Please design the upright that carries a welding torch beside a set of turning rollers. All heights are from its foot.

It stands in a socket with a 25 mm bore, 50 mm deep, where set screws press on it at 20 and 40 mm. A slide with a 25 mm bore, 52 mm long, goes on from above and runs with its middle between 117 and 573 mm. A toothed rack, 7 mm wide and 477.8 long, lifts it. The rack's back must lie 11.5 mm from the upright's axis, its lower end at 106.4 mm, and its M3 screws come at 109.9 and 580.8 mm.

The torch's hose may pull sideways with 40 N at the slide's highest place, which should shift by less than 1 mm. Spatter and grinding dust settle on it, and the slide must still run. 1,000 a year.

Stiffness decides between bar and tube here. Above the socket the pull has a lever of 573 − 50 = 523 mm. A solid 25 mm bar gives by 40 × 523³ / (3 × 205,000 × 19,175) = 0.5 mm. A tube with a 2 mm wall would give about 1 mm, and the rack's groove would then take half that wall. The stress is only 40 × 523 / 1,534 = 14 MPa, so plain S235 will do.

The bar is 584.3 mm long and ground to 24.94 mm, which leaves 0.06 for the slide. Chrome gives it a hard face that doesn't rust and is easily wiped clean.

A milled groove seats the rack 1 mm deep. It is 7.1 mm wide, so its sides keep the rack straight between two screws 471 mm apart. It runs out at the top, since the rack reaches that far, and stops well above the socket, where the bending is greatest. The M3 threads go 6 mm deep into solid metal. A 1.5 mm chamfer at the top guides the slide on.

The part in FreeCAD (millimetres):

```python
"""Column. z = 0 lies 477.3 above its foot, level with the slide's pinion, which turns on the rack."""

from math import pi
import FreeCAD as App
import Part
from FreeCAD import Vector

HEAVY_T = 12.7
COLUMN_D = 25
TUBE_PLAY = 0.06
TUBE_EDGE = 0.3
COLUMN_TOP = 597
COLUMN_CHAMFER = 1.5
ARM_Z = 490
MODULE = 1
RACK_W = 7
RACK_H = 4.5
RACK_SUNK = 1
RACK_GROOVE = RACK_W + 0.1
RACK_LAND = 8  # toothless, at each end
RACK_M = 3
RACK_THREAD_L = 6
RACK_PITCH = pi * MODULE
COLUMN_TEETH = (32, 116)  # above and below the pinion


def half_section(*corners):
    """Radii and heights of a piece that is round about z."""
    points = [Vector(x, 0, z) for x, z in corners]
    return Part.Face(Part.makePolygon(points + points[:1]))


def lug(x, d, start, end):
    """A bar with round ends between two centres."""
    r = d / 2
    a, b = Vector(x, -r, start), Vector(x, r, start)
    c, e = Vector(x, r, end), Vector(x, -r, end)
    return Part.Face(Part.Wire([
        Part.Arc(a, Vector(x, 0, start - r), b).toShape(),
        Part.LineSegment(b, c).toShape(),
        Part.Arc(c, Vector(x, 0, end + r), e).toShape(),
        Part.LineSegment(e, a).toShape(),
    ]))


def rack_ends(teeth):
    """The ends of a rack along z, from the gap in which the pinion stands."""
    return teeth[0] * RACK_PITCH + RACK_LAND - RACK_PITCH / 2, -teeth[1] * RACK_PITCH - RACK_LAND + RACK_PITCH / 2


def rack_screws(teeth):
    high, low = rack_ends(teeth)
    return high - RACK_W / 2, low + RACK_W / 2


def racked_bar(d, low, high, teeth):
    """Along z, with a groove for the rack on its -x side."""
    seat = RACK_SUNK - d / 2
    bar = Part.makeCylinder((d - TUBE_PLAY) / 2, high - low, Vector(0, 0, low))
    bar = bar.makeChamfer(TUBE_EDGE, [e for e in bar.Edges if isinstance(e.Curve, Part.Circle)])
    bar = bar.cut(lug(seat, RACK_GROOVE, rack_ends(teeth)[1], high).extrude(Vector(-RACK_H, 0, 0)))
    for z in rack_screws(teeth):
        bar = bar.cut(Part.makeCylinder(RACK_M / 2, RACK_THREAD_L, Vector(seat, 0, z), Vector(1, 0, 0)))
    return bar


r, top = COLUMN_D / 2, COLUMN_TOP - ARM_Z
column = racked_bar(COLUMN_D, HEAVY_T - ARM_Z, top, COLUMN_TEETH)
corner = half_section((r - COLUMN_CHAMFER, top), (r, top - COLUMN_CHAMFER), (r, top))
column = column.cut(corner.revolve(Vector(0, 0, 0), Vector(0, 0, 1), 360))

result = column.removeSplitter()
Part.show(result)
```
